A magnet rotor weighing 0.5 kg and turning at 3000 r/min needs somewhere to take balancing cuts: one part at each end of its core, 24,000 a year in all.

It is pressed onto a knurled seat, 16.05 mm across. One face lies on the laminated core, 29 mm across. Surface magnets reach from there out to 34.4 mm and must not be able to slide off the end. The stator's bore is 36 mm, and nothing may come nearer to it than 0.5 mm. Along the shaft, use at most 5 mm for each.

The part must not draw flux from the magnets' ends. One drilled hole should correct about 4 g·mm, the whole allowance for a rotor of this mass at balance grade 2.5.

Brass C360 is non-magnetic, so it leaves the magnets' flux alone, and it is dense, so a small cut removes enough. A flat-bottomed hole 4 mm wide and 3 mm deep at a radius of 14 mm takes out 0.32 g, or 4.5 g·mm. In aluminium the same hole would do a third of that.

The ring is 4 mm thick, which leaves 1 mm under such a hole. At 34 mm outside it covers most of the magnets' end faces and stays 1 mm clear of the stator's bore. The 16 mm bore is plain, since the knurl on the shaft does the gripping.

It is turned from tube, which saves most of the drilling, then parted off and faced. All four edges have 0.4 mm chamfers, so either face can lead onto the shaft.

The part in build123d (millimetres):

```python
"""Balance ring."""

from build123d import *

lead_in = 0.4
core_bore = 16
ring_d, ring_t = 34, 4


def outline(points, plane=Plane.XY):
    """A closed sketch through (u, v) or (u, v, corner radius)."""
    with BuildSketch(plane) as sketch:
        with BuildLine():
            Polyline([p[:2] for p in points], close=True)
        make_face()
        for u, v, r in (p for p in points if len(p) == 3):
            fillet(sketch.vertices().sort_by_distance((u, v, 0))[0], r)
    return sketch.sketch


def half_section(points):
    """A sketch of (radius, z) to revolve about z."""
    return outline(points, Plane.XZ)


def tube_section(bore, outside, z0, z1):
    return half_section([(bore / 2, z0), (outside / 2, z0), (outside / 2, z1), (bore / 2, z1)])


with BuildPart() as ring:
    revolve(tube_section(core_bore, ring_d, 0, ring_t), Axis.Z)
    chamfer(ring.edges().filter_by(GeomType.CIRCLE), lead_in)

result = ring.part
```
